Five keyed belt pulleys in a robot arm need an end piece that holds them on their shafts. On four of them it must also keep the belt from running off the open side.

- Shaft end: M5 thread on the axis, 0.5 below the pulley's face.
- Four pulleys: 20 teeth HTD 5M, tip radius 15.3; the belt's back runs at radius 17.1.
- One pulley: 30 teeth, tip radius 23.3, whose belt is guided elsewhere.
- Above the pulley's face 6.3 mm are free under a cover, screw head included.
- The piece is fitted after the belt, and comes off for a belt change.
- Axial belt force is small; up to 6,000 rpm.
- 2,000 a year for 400 robots.

One plain disc can do both jobs. At 36 diameter it reaches radius 18: past the tooth tips of the small pulleys by 2.7 and past the back of the belt by 0.9, so the belt can't climb over it. On the 30-tooth pulley it stays inside the teeth and only clamps, which is all that is asked there.

The 5.5 hole takes an M5 button head screw. Since the shaft ends 0.5 below the pulley, tightening the screw loads the pulley and not the shaft.

Two millimetres of S235 plus a 2.75 head make 4.75 of the 6.3 available. The disc is laser cut, deburred so that its edge doesn't chafe the belt, and zinc plated. Using one size for all five places also means that fitters can't mix them up.

The part in build123d (millimetres):

```python
"""Pulley washer."""

import functools
from build123d import *

CLEARANCE = {2: 2.4, 3: 3.4, 4: 4.5, 5: 5.5, 6: 6.6, 8: 9, 10: 11}


def plate(outline, thickness, holes=(), openings=()):
    """holes: (diameter, places); openings: faces."""
    with BuildPart() as flat:
        with BuildSketch():
            add(outline)
            for d, places in holes:
                with Locations(*places):
                    Circle(d / 2, mode=Mode.SUBTRACT)
            for opening in openings:
                add(opening, mode=Mode.SUBTRACT)
        extrude(amount=thickness)
    return flat.part


def disc(d):
    return Face(Wire.make_circle(d / 2))


WASHER_D, WASHER_THICK = 36, 2


@functools.cache
def make_pulley_washer():
    return plate(disc(WASHER_D), WASHER_THICK, [(CLEARANCE[5], [(0, 0)])])


result = make_pulley_washer()
```
